The cables of a robot arm enter through a connector plate on its base. This part carries the first cable clamp behind that plate, so that plate, clamp and harness come out together.
- Datum: the plate's rear face, at the middle of the plate.
- Fixing holes in the plate for M5: 36 mm to either side, 1 and 29 below the middle.
- Three sockets stand 12 behind the face, each 33 wide: one in the middle, 110 high, and one 72 to either side, 84 high. Their leads run straight back another 32 before they bend.
- The clamp's centre is 150 behind the face and 1 below the middle. Its foot, 118 by 24, lies 47 lower and takes two M6 screws, 102 apart.
- Everything must pass a window 184 wide and 114 high, centred on the plate.
- The harness tugs and twists as the arm turns.
- 300 a year.

One bent strip does this: a short leg against the plate and a shelf under the clamp. I cut it from 6 mm S235, thick enough to be tapped for the M5 and M6 screws, so no nuts are needed inside the base.

The free space between two sockets is about 39 mm. The short leg is therefore two tabs, each 34 wide. The notches between and beside them run back to 63 mm behind the plate. Without the middle one, the tall socket would strike the shelf, and leads from its lower end need the same opening.

The shelf is 124 wide and reaches 4 mm past the clamp's foot. Its underside is 54 mm below the plate's middle, 3 mm clear of the window's edge. The free corners are cut off at 6 mm.

The part in FreeCAD (millimetres):

```python
"""Clamp bracket. z = 0 on the plate's rear face, rising into the base; x points down from the short leg's top edge, which lies 9 above the plate's middle."""

import math
import FreeCAD as App
import Part
from FreeCAD import Vector

BOX_REAR = 365
BASE_CLAMP_HALF, BASE_CLAMP_SPAN = 47, 102  # two halves, each so high, that two screws so far apart draw shut on a rubber insert
BASE_CLIP = (215, 125)


def grid(width, height, about=(0, 0)):
    return [(about[0] + i * width / 2, about[1] + j * height / 2) for i, j in ((1, 1), (-1, 1), (-1, -1), (1, -1))]


BRACKET_SCREWS = grid(72, 28, (0, 111))  # between the sockets
BRACKET_THICK, BRACKET_TOP, NOTCH_CORNER = 6, 135, 5
BRACKET_WIDTH = 124
BRACKET_LEGS = (BRACKET_TOP - BASE_CLIP[1] + BASE_CLAMP_HALF + BRACKET_THICK / 2, 163)  # along the middle of the strip
BRACKET_CORNER = 6  # chamfer at the free end
NOTCHES = [(limits, 60) for limits in ((-70, -53), (-19, 19), (53, 70))]  # two tabs pass between the sockets


def bent():
    """The strip with its bend, chamfers and notches."""
    t, y = BRACKET_THICK, -BRACKET_WIDTH / 2
    outer = BRACKET_LEGS[0] + t / 2
    inner = outer - t
    end = BRACKET_LEGS[1] + t / 2
    x, z = outer - 2 * t, 2 * t  # centre of the bend
    k = math.sqrt(0.5)

    profile = Part.Wire([
        Part.LineSegment(Vector(0, y, 0), Vector(x, y, 0)).toShape(),
        Part.Arc(Vector(x, y, 0), Vector(x + 2 * t * k, y, z - 2 * t * k), Vector(outer, y, z)).toShape(),
        Part.LineSegment(Vector(outer, y, z), Vector(outer, y, end)).toShape(),
        Part.LineSegment(Vector(outer, y, end), Vector(inner, y, end)).toShape(),
        Part.LineSegment(Vector(inner, y, end), Vector(inner, y, z)).toShape(),
        Part.Arc(Vector(inner, y, z), Vector(x + t * k, y, z - t * k), Vector(x, y, t)).toShape(),
        Part.LineSegment(Vector(x, y, t), Vector(0, y, t)).toShape(),
        Part.LineSegment(Vector(0, y, t), Vector(0, y, 0)).toShape(),
    ])
    part = Part.Face(profile).extrude(Vector(0, BRACKET_WIDTH, 0))

    corners = [e for e in part.Edges
               if abs(e.CenterOfMass.z - end) < 0.01 and abs(abs(e.CenterOfMass.y) - BRACKET_WIDTH / 2) < 0.01]
    part = part.makeChamfer(BRACKET_CORNER, corners)

    for (low, high), along in NOTCHES:
        notch = Part.makeBox(outer + 4, high - low, along + t / 2 + 10, Vector(-1, low, -10))
        notch = notch.makeFillet(NOTCH_CORNER, [e for e in notch.Edges if e.BoundBox.XLength > 1])
        part = part.cut(notch)
    return part


blank = bent()

# Tapped holes, M5 in the short leg and M6 in the long one
cutters = [Part.makeCylinder(5 / 2, BRACKET_THICK + 2, Vector(BRACKET_TOP - z, y, -1), Vector(0, 0, 1))
           for y, z in BRACKET_SCREWS]
cutters += [Part.makeCylinder(6 / 2, BRACKET_THICK + 2,
                              Vector(BRACKET_LEGS[0] - BRACKET_THICK / 2 - 1, y, BOX_REAR - BASE_CLIP[0]), Vector(1, 0, 0))
            for y in (BASE_CLAMP_SPAN / 2, -BASE_CLAMP_SPAN / 2)]

result = blank.cut(cutters).removeSplitter()
Part.show(result)
```
